Design the leg that holds the free-running nose wheel of a 42 g toy jet. Heights are from the floor, on the wheel's vertical centreline.

The wheel is 9.2 mm in diameter and 2.8 mm wide, with its axis at 4.6 mm. Stub axles of 1.9 mm diameter stand out 1.3 mm on each side, so it measures 5.4 mm over the stubs. A child must be able to fit it without tools, and it must not fall out in play.

The body has a pocket that opens downward. Its roof is at 19.5 mm, where it measures 7.8 mm fore and aft by 6.6 mm across. It widens by 0.6 degrees a side down to its mouth at about 9 mm. The leg is pushed in by hand with at most 50 N, must stay in, and must not go in with the wheel crosswise.

Keep 1 mm clear of the floor. Yearly need: 100,000.

A snap-in wheel needs cheeks that spread once and then stay shut. I mould a fork in ABS and let the pocket lock it.

The cheeks are 1.8 mm thick, with a gap of 3.2 mm at the axle. Ramped channels, 2 mm wide, guide the stubs up to 2.2 mm holes past a catch of 0.7 mm. The gap runs 11.5 mm above the axle, far higher than the wheel needs. The strain is then about 1.5 x 1.8 x 0.7 / 11.5² = 1.4%. If it stopped 5 mm up, the strain would be over 7% and the cheeks would crack.

The wheel goes in first. Once the leg is in its pocket, the pocket's sides hold the cheeks shut. If the cheeks were straight outside, the gap at the mouth would be only 0.2 mm. But the holes lie about 5 mm below the mouth, and there a cheek could still open about 0.5 mm. With the wheel's 0.2 mm of side play, that would use up the 0.7 mm catch: a sideways push of some 6 N could free the far stub. So the cheeks' outer faces flare downward by the pocket's own 0.6 degrees a side, which adds 0.1 mm to each at the mouth. The gap stays at 0.1 mm, a cheek opens only 0.2 mm at the hole, and 0.3 mm of the catch still holds. To bend a cheek's free end that much further takes over 20 N.

The shank is 7.6 x 6.4 mm at its top, too long to enter crosswise. Four crush ribs grip at the solid 3.4 mm bridge, so their squeeze does not pinch the wheel. The rounded foot clears the floor by 1.4 mm.

The part in CadQuery (millimetres):

```python
"""Nose leg. A fork about the nose wheel's axis.

The origin is on that axis, 4.6 mm above the floor, with z up; LEG_TOP and SHANK_Z are heights from the floor.
"""

import math
import cadquery as cq

RIB_DRAFT = 0.6
CRUSH = 0.2
CRUSH_W = 0.25
LEAD_IN = 0.3
FAR = 70
NOSE_WHEEL_D = 9.2
LEG_W, LEG_HALF, CHEEK_T, PIVOT_D = 6.4, 3.2, 1.6, 2.2
LEG_TOP, LEG_BRIDGE, LEG_RIB_PITCH = 19.5, 3.4, 4.4
SHANK_L, SHANK_Z = 7.6, 10.6  # the shank is oblong, and enters its bay only with the wheel in line
BAY_GAP = 0.1
RAMP_W = 2
RAMP_DEPTH = 1.1


def tan(degrees):
    return math.tan(math.radians(degrees))


def front_prism(points, start=-FAR, end=FAR):
    """Half an outline in y and z, mirrored and drawn along the aircraft."""
    outline = points + [(-y, z) for y, z in points[::-1]]
    return cq.Workplane("YZ", origin=(start, 0, 0)).polyline(outline).close().extrude(end - start)


def crush_ribs(length, height, gap, width=CRUSH_W):
    """Two ribs, each with a lead-in, on the ends of a tab that is length along x, stands height on z = 0, and has this gap at each end."""
    end, crest = length / 2, length / 2 + gap + CRUSH / 2
    return (
        cq.Workplane("XZ")
        .polyline([(end - 0.5, 0), (crest, 0), (crest, height - 1.1), (end - 0.1, height - 0.35), (end - 0.5, height - 0.35)])
        .close()
        .extrude(width / 2, both=True)
        .mirror("YZ", union=True)
    )


def leg_gap():
    """The room between the cheeks; a ramped channel in each leads a stub to its hole and spreads the cheeks."""
    half, top, tip = LEG_HALF - CHEEK_T, LEG_TOP - LEG_BRIDGE - NOSE_WHEEL_D / 2, -LEG_W / 2
    room = front_prism([(half - (z - tip / 2) * tan(RIB_DRAFT), z) for z in (2 * tip, top)], -SHANK_L / 2 - 1, SHANK_L / 2 + 1)
    ramps = front_prism([(half + 2 * RAMP_DEPTH, 2 * tip), (half - RAMP_DEPTH / 4, -tip / 4)], -RAMP_W / 2, RAMP_W / 2)
    return room.union(ramps)


top, shank = LEG_TOP - NOSE_WHEEL_D / 2, SHANK_Z - NOSE_WHEEL_D / 2
leg = (
    cq.Workplane("XZ")
    .moveTo(-LEG_W / 2, 0)
    .threePointArc((0, -LEG_W / 2), (LEG_W / 2, 0))
    .lineTo(LEG_W / 2, shank)
    .lineTo(SHANK_L / 2, shank)
    .lineTo(SHANK_L / 2, top)
    .lineTo(-SHANK_L / 2, top)
    .lineTo(-SHANK_L / 2, shank)
    .lineTo(-LEG_W / 2, shank)
    .close()
    .extrude(LEG_HALF + 1, both=True)
)
# the sides flare as the bay does, so that its mouth holds the cheeks shut; this adds 0.17 to CHEEK_T
leg = leg.intersect(front_prism([(LEG_HALF + (top - z) * tan(RIB_DRAFT), z) for z in (-FAR, FAR)]))
leg = leg.edges().filter(lambda e: abs(e.Center().y) > 1 and e.Center().z < shank - 1).fillet(0.4)
leg = leg.cut(leg_gap())
leg = leg.cut(cq.Workplane("XZ").circle(PIVOT_D / 2).extrude(2 * LEG_HALF, both=True))
leg = leg.faces(">Z").edges().chamfer(LEAD_IN)

ribs = crush_ribs(2 * LEG_HALF, LEG_BRIDGE - 0.1, BAY_GAP + LEG_BRIDGE / 2 * tan(RIB_DRAFT)).rotate((0, 0, 0), (0, 0, 1), 90)
for s in (-1, 1):
    leg = leg.union(ribs.translate((s * LEG_RIB_PITCH / 2, 0, top - LEG_BRIDGE)))

result = leg
```
